- Removable underside of a 5 kg aircraft that lands on its belly; it covers the battery bay. 150 a year.
- Datum: y aft from the spinner's tip, z up from the thrust line.
- Fills an opening from y 105 to 488 with its straight edge at z -17 and 6 mm corners, flush with the body. The belly lies at z -31 at y 102, -46 at y 310 and -39 at y 510.
- Four M3 screws, both sides, at (y 121, z -22) and (359, -24).
- An 86 mm camera ball passes through at y 424 and sways 3 mm. Drawn in, its lowest point is z -55.
- Behind, the aircraft rests on a fin tip at y 1094, z -58. The ball must stay off the ground.
- A height sensor looks down at y 358 through two 7 mm lenses, 10 mm apart.
- Air leaves by louvres 35 × 9 mm at y 322 and 402, z -27, both sides.
- Landing: 740 N up, 370 N aft near y 205. A separate liner, bonded inside from y 118 to 350, backs the wall.
- Wet grass; water must drain.

The pan has to give the front ground contact and still come off for the battery. I form it from ABS sheet, 1.4 mm thick, over one tool. The body is widest above z -17, so everything below narrows and the sheet leaves the tool freely.

A chin skid is formed into the same wall, 19 mm deep between y 160 and 200. That puts it near z -60, and the line to the fin tip then passes about 5 mm under the drawn-in ball. The wall alone wouldn't carry 740 N; the liner does.

The edge stands 0.2 mm inside the opening all round. The ball's hole is 92 mm: 86 plus 3 mm of sway each side. Screw holes are 3.4 mm, the sensor's window is 20 × 11 mm, and the air slots are 40 × 10 mm, so they leave the louvres free. A 3 mm drain sits at y 190, in the lowest part of the skid.

The model, in build123d:

```python
"""Belly pan."""

import functools
import math
from bisect import bisect
from itertools import accumulate
from build123d import *

SEAM = 0.2  # gap round a cover
CUT, KEEP = Mode.SUBTRACT, Mode.INTERSECT
HULL = [
    (46.5, 22.3, -22.3, 22.3, 0, 2, 2),
    (66, 28.5, -25.5, 29.5, 2, 2.1, 2.1),
    (102, 37.5, -31, 40, 6, 2.3, 2.5),
    (160, 46.5, -39, 52, 14, 2.6, 3.1),
    (230, 52.5, -44, 60, 25, 3, 3.9),
    (310, 56, -46, 65, 34, 3.6, 5),
    (410, 56, -44, 68, 37, 3.8, 5.6),
    (510, 54, -39, 63, 33, 3.6, 5.2),
    (630, 48, -32, 53, 26, 3.1, 3.9),
    (770, 40, -24, 42, 18, 2.8, 3),
    (910, 34, -18, 33, 12, 2.6, 2.6),
    (1010, 33, -16, 29, 9, 2.6, 2.5),
    (1105, 32, -14, 26, 8, 2.6, 2.4),
    (1190, 26, -8, 21, 7, 2.6, 2.4),
    (1250, 18, 4, 12, 8, 2.6, 2.4),
    (1300, 13, 6, 10, 8, 2.6, 2.4)]
KEEL = [(40, 0, 24), (102, 0, 26), (127, 11, 29), (160, 19, 32), (200, 19, 34), (250, 12, 33), (300, 4, 30), (345, 0, 28), (950, 0, 14),
        (992, 7, 15), (1032, 25, 17), (1066, 40, 18), (1094, 44, 18), (1124, 37, 17), (1154, 16, 15), (1186, 0, 13), (1300, 0, 12)]
HULL_WALL = 1.4
HULL_DRAFT = 1.6  # degrees by which the body's crown and belly slope away from its middle
STATION_PITCH = 16
NOSE_Y = HULL[0][0]
TRIM_R = 6
PAN_Y, PAN_Z = (105, 488), -17
VENT_SIZE, VENT_R = (40, 10), 2
PAN_VENTS = [(322, -27), (402, -27)]
PAN_SCREWS = [(121, -22), (359, -24)]
DRAIN_Y = 190
DRAIN_D = 3
FRAME_T = 3
FRAME_Y = {"nose": 170, "wing": 347, "bay": 491, "radio": 775, "boom": 870}  # front faces
BALL_AT = (0, 424, -48)
BALL_R = 43
SWAY = 3
RANGER_Y = FRAME_Y["wing"] + FRAME_T + 8


def peg(d, start, way, length):
    return Solid.make_cylinder(d / 2, length, Plane(start, z_dir=way))


def evenly(a, b, count):
    return [a + (b - a) * k / count for k in range(count + 1)]


def row_at(rows, t):
    """The row at t, on curves that pass through all rows without overshooting; straight beyond the ends."""
    rates = [[(v - u) / (b[0] - a[0]) for u, v in zip(a, b)] for a, b in zip(rows, rows[1:])]
    if not rows[0][0] < t < rows[-1][0]:
        end = 0 if t <= rows[0][0] else -1
        return [v + rate * (t - rows[end][0]) for v, rate in zip(rows[end], rates[end])][1:]
    slopes = [rates[0], *([2 * p * q / (p + q) if p * q > 0 else 0 for p, q in zip(a, b)] for a, b in zip(rates, rates[1:])), rates[-1]]
    k = bisect([r[0] for r in rows], t) - 1
    h = rows[k + 1][0] - rows[k][0]
    f = (t - rows[k][0]) / h
    return [(1 + 2 * f) * (1 - f) ** 2 * a + f * (1 - f) ** 2 * h * p + f * f * (3 - 2 * f) * b + f * f * (f - 1) * h * q
            for a, b, p, q in zip(rows[k], rows[k + 1], slopes[k], slopes[k + 1])][1:]


def faired(rows, t):
    """As row_at, eased like a lofting batten."""
    near = [[math.comb(8, k) / 256 * v for v in row_at(rows, t + 7 * (k - 4))] for k in range(9)]
    return [sum(column) for column in zip(*near)]


@functools.cache
def hull_outline(y):
    """The left half of the section at y, from crown to keel, as (x, z)."""
    half, bottom, top, mid, above, below = faired(HULL, y)
    keel, keel_half = faired(KEEL, y)
    points = []
    for t in evenly(0, math.pi, 720):
        sin, cos = abs(math.sin(t)), math.cos(t)
        power, high = (above, top - mid) if cos > 0 else (below, mid - bottom)
        r = (sin ** power + abs(cos) ** power) ** (-1 / power)
        x = half * r * sin
        z = mid + high * r * cos - cos * x * math.tan(math.radians(HULL_DRAFT))
        points.append((x, z - keel * (1 - (x / keel_half) ** 2.4) ** 2 if cos < 0 and x < keel_half else z))
    return points


def hull_curve(y, depth, side=1):
    """That outline as a spline, depth under the surface; its points crowd toward the keel."""
    fine, count, points = hull_outline(y), 32, []
    run = [0, *accumulate(math.dist(a, b) for a, b in zip(fine, fine[1:]))]
    for k, f in enumerate(evenly(0, 1, count)):
        s = run[-1] * (f + 0.66 * f * f * (1 - f))
        i = min(bisect(run, s), len(run) - 1) - 1
        (x, z), (u, v), h = fine[i], fine[i + 1], run[i + 1] - run[i]
        g = (s - run[i]) / h
        points.append(Vector(side * (x + (u - x) * g + depth * (v - z) / h) * (0 < k < count), y, z + (v - z) * g - depth * (u - x) / h))
    lean, step = math.tan(math.radians(HULL_DRAFT)), (points[-1] - points[-2]).length
    ends = [Vector(side, 0, -lean) * (run[-1] / count), Vector(side, 0, lean) * -step]
    return Edge.make_spline(points, ends, parameters=list(range(count + 1)), scale=False)


def stations(y0, y1):
    return [NOSE_Y + STATION_PITCH * k for k in range(math.floor((y0 - NOSE_Y) / STATION_PITCH) - 2, math.ceil((y1 - NOSE_Y) / STATION_PITCH) + 3)]


@functools.cache
def hull(depth, y0, y1):
    """All that lies more than depth under the surface, from a little before y0 to a little behind y1."""
    return Solid.make_loft([Wire([hull_curve(y, depth), hull_curve(y, depth, -1).reversed()]) for y in stations(y0, y1)])


def half_width(y, z):
    fine = hull_outline(y)
    (x0, z0), (x1, z1) = next((a, b) for a, b in zip(fine, fine[1:]) if b[1] <= z)
    return x0 + (x1 - x0) * (z - z0) / (z1 - z0)


def on_side(y, z, side=1):
    """The tangent plane on the fuselage's side, z outward."""
    normal = Vector(side * 2, half_width(y - 1, z) - half_width(y + 1, z), half_width(y, z - 1) - half_width(y, z + 1))
    return Plane((side * half_width(y, z), y, z), z_dir=normal)


def opening(y0, z0, y1, z1, way, radius=TRIM_R, grow=0, lean=0):
    """The side view of an opening whose sill runs from (y0, z0) to (y1, z1), open upward (1) or downward (-1)."""
    with BuildSketch() as sketch:
        Polygon((y0, z0), (y1, z1), (y1 + lean, z1 + way * 60), (y0, z0 + way * 60), align=None)
        fillet(sketch.vertices(), radius)
        if grow:
            offset(amount=grow)
    return sketch.face()


def across(face, x0=-70, x1=70):
    """A side view, drawn in (y, z), extruded from x0 to x1."""
    return Solid.extrude(Plane.YZ.offset(x0) * face, (x1 - x0, 0, 0))


def rounded(size, radius, at, angle=0):
    with BuildSketch() as sketch:
        with Locations(at):
            RectangleRounded(*size, radius, rotation=angle)
    return sketch.face()


def pan_outline():
    return opening(PAN_Y[0], PAN_Z, PAN_Y[1], PAN_Z, -1, grow=-SEAM)


def pan_windows():
    """Seen from below: the ball's hole and the height sensor's window."""
    return [Face(Wire.make_circle(BALL_R + SWAY, Plane((0, BALL_AT[1], 0)))), rounded((20, 11), 3, (0, RANGER_Y))]


def drain():
    return Vector(0, DRAIN_Y, hull_outline(DRAIN_Y)[-1][1])


with BuildPart() as pan:
    add(hull(0, *PAN_Y))
    add(across(pan_outline()), mode=KEEP)
    add(hull(HULL_WALL, PAN_Y[0] - 5, PAN_Y[1] + 5), mode=CUT)
    add([Solid.extrude(face, (0, 0, -70)) for face in pan_windows()], mode=CUT)
    add([across(rounded(VENT_SIZE, VENT_R, at)) for at in PAN_VENTS], mode=CUT)
    for seat in (on_side(*at, side) for at in PAN_SCREWS for side in (1, -1)):
        add(peg(3.4, seat.origin + seat.z_dir * 2, -seat.z_dir, 5), mode=CUT)
    add(peg(DRAIN_D, drain() - Vector(0, 0, 2), (0, 0, 1), 6), mode=CUT)

result = pan.part
```
